Two whip aerials stand upright beside a robot's rear cover, one on each side. Each needs a holder on the cover's side wall, so 400 are needed a year.

Heights are from the aerial's seat.

- Wall: flat 2 mm steel sheet. The flat ends 0.4 mm above the seat, where the cover bends inward.
- Aerial: 435 mm tall, 45 g, foot 18 mm across, stud M12 and 14 mm long, held by a thin nut 18 mm across flats and 6 mm high.
- Its cable leaves the stud's lower end and enters the wall through a grommet 15 mm across, 40 mm below the seat.
- Nothing may stand out more than 40 mm from the wall.
- Load: 10 N at the aerial's tip, any way. Rain, spray and heat.

The aerial needs a level seat and the wall offers an upright face, so the part is a plain angle. It is 3 mm DC01, laser cut and bent once, and it welds to the cover and is coated with it.

The hole is 21 mm from the wall. The nut's corners then stay about 4 mm clear of the bend, and the cable has a straight way down. The seat reaches 34 mm out, which leaves 7 mm of steel beyond the 12.3 mm hole.

The upright leg is 26 mm high, so it ends 6.5 mm above the grommet. The width is 26 mm too. A pull of 10 N at the tip makes 4.35 N m, and 4,350 / (26 × 3² / 6) = 112 MPa at the bend, which mild sheet bears. The stud still has 5 mm below the nut.

The part in FreeCAD (millimetres):

```python
"""Aerial bracket, drawn upside down: the aerial's seat is the plane z = 0 and z points down; x points out from the wall."""

import math
import FreeCAD as App
import Part
from FreeCAD import Vector

END_T = 3
COVER_Y = 222
AERIAL = (133, COVER_Y + 21, 456)


def angle_bracket(ys, foot, height, thickness):
    """An L whose foot lies on z = 0 and reaches to x = foot; its back is the plane x = 0."""
    y = ys[0]
    radius = 1.25 * thickness
    outer = radius + thickness

    def bend(r, start, end):
        middle = outer - r * math.sqrt(0.5)
        return Part.Arc(start, Vector(middle, y, middle), end).toShape()

    points = [
        Vector(outer, y, 0),
        Vector(0, y, outer),
        Vector(0, y, height),
        Vector(thickness, y, height),
        Vector(thickness, y, outer),
        Vector(outer, y, thickness),
        Vector(foot, y, thickness),
        Vector(foot, y, 0),
    ]
    profile = Part.Wire([
        bend(outer, points[0], points[1]),
        Part.LineSegment(points[1], points[2]).toShape(),
        Part.LineSegment(points[2], points[3]).toShape(),
        Part.LineSegment(points[3], points[4]).toShape(),
        bend(radius, points[4], points[5]),
        Part.LineSegment(points[5], points[6]).toShape(),
        Part.LineSegment(points[6], points[7]).toShape(),
        Part.LineSegment(points[7], points[0]).toShape(),
    ])
    return Part.Face(profile).extrude(Vector(0, ys[1] - ys[0], 0))


bracket = angle_bracket((-13, 13), 34, 26, END_T)
bracket = bracket.cut(Part.makeCylinder(12.3 / 2, END_T + 2, Vector(AERIAL[1] - COVER_Y, 0, -1)))

result = bracket
Part.show(result)
```
